The louver in a cryopump's inlet hangs on two crossed bars, which also take its heat to the shield. Design the one laid down first, straight across the pump's axis.

Heights are from the indium foil it stands on:

- **Supports:** two, opposite, M3 threads 87 mm from the axis, 6° anticlockwise of the bar, from above. The shield is 186 mm inside.
- **Five rings:** cones at 35° to the axis, inside radii 12, 22, 32, 42 and 52 mm at height 23, widening down to height 11.5.
- **Cap:** same slope, inside radius 4.1 mm at height 20 and 10 mm at 11.5.
- **Lower cone:** flat rim, radius 20 to 25 mm, at height 5.
- **Second bar:** 1.5 mm thick, at right angles; its slot, open below, ends at height 11.5.

The louver, 121 mm across, takes up 4.9 W at about 80 K. Outside it gas must pass freely. 300 a year.

The bar has to hold seven shells in place, conduct heat and hide little of the open way. So it is a 1.5 mm strip of OFHC copper standing on edge, laser cut, with bent feet and nickel plating.

Its upper edge has a sloping tooth under each ring and one in the middle for the cap. The flanks follow the cones, so each ring locates itself and is soldered over 6.5 mm of height. Between teeth a 5.5 mm spine remains, with a straight underside for the lower cone.

Four arms share the heat. Over the 26 mm from louver to support, 1.2 W through 5.5 × 1.5 mm costs about 8 K at 500 W/mK.

A slot from above, 1.65 mm wide and 6.5 mm deep, takes the second bar.

The feet drop 5 mm and turn sideways in opposite directions, which brings their 3.8 mm holes over the threads, clear of the bends.

The model, in build123d:

```python
"""Lower bar. Its z = 0 is the underside of the spine, 5 mm above the foil; BAR_Z and LOUVER_TOP are heights in the whole pump."""

from math import cos, radians, sin, tan
from build123d import *

def on_circle(d, count, start=0):
    angles = [radians(start + 360 * i / count) for i in range(count)]
    return [(d / 2 * cos(a), d / 2 * sin(a)) for a in angles]


COPPER_T = 1.5
LOUVER_TOP = 515
RINGS = 5
RING_START = 12
RING_PITCH = 10
RING_FLARE = tan(radians(35))
BAR_Z, BAR_END, BAR_SPINE, BAR_H, FOOT_L, FOOT_W, FOOT_DROP, FOOT_HOLE = 497, 91.5, 5.5, 13, 10, 14, 5, 3.8
LUG_R = 87
LUG_TURN = 6
LUGS = on_circle(2 * LUG_R, 4, LUG_TURN)


def rod(d, start, end, at=((0, 0),), mode=Mode.ADD):
    with Locations(*[(x, y, (start + end) / 2) for x, y in at]):
        Cylinder(d / 2, abs(end - start), mode=mode)


def bore(d, start, end, at=((0, 0),)):
    rod(d, start, end, at, Mode.SUBTRACT)


def bar_outline(upper):
    """A louver bar from the side: a tooth under each ring, and a half-lap in the middle."""
    rise, edge = LOUVER_TOP - BAR_Z, [(0, 0), (0, BAR_H)]
    for i in range(-1, RINGS):
        flank = RING_START + i * RING_PITCH + rise * RING_FLARE
        tip = flank - BAR_H * RING_FLARE
        edge += [(tip - 2, BAR_SPINE), (tip - 2, BAR_H)] * (i >= 0) + [(tip, BAR_H), (flank - BAR_SPINE * RING_FLARE, BAR_SPINE)]
    with BuildSketch(mode=Mode.PRIVATE) as side:
        Polygon(*reversed(edge + [(BAR_END, BAR_SPINE), (BAR_END, 0)]), align=None)
        mirror(about=Plane.YZ)
        with Locations((0, 0 if upper else BAR_H)):
            Rectangle(COPPER_T + 0.15, BAR_H, mode=Mode.SUBTRACT)
    return side.sketch


upper = False

half = COPPER_T / 2
with BuildPart() as bar:
    extrude(Plane.XZ * bar_outline(upper), half, both=True)
    for turn in 0, 180:
        with BuildSketch(Rot(0, 0, turn) * Plane.YZ.offset(BAR_END - FOOT_L / 2).location) as foot:
            Polygon((-half, 0), (-half, -FOOT_DROP), (FOOT_W, -FOOT_DROP), (FOOT_W, COPPER_T - FOOT_DROP),
                    (half, COPPER_T - FOOT_DROP), (half, 0), align=None)
            fillet(foot.vertices().sort_by_distance((half, COPPER_T - FOOT_DROP))[0], COPPER_T)
            fillet(foot.vertices().sort_by_distance((-half, -FOOT_DROP))[0], 2 * COPPER_T)
        extrude(amount=FOOT_L / 2, both=True)
    bore(FOOT_HOLE, -FOOT_DROP, 0, LUGS[::2])

result = bar.part
```
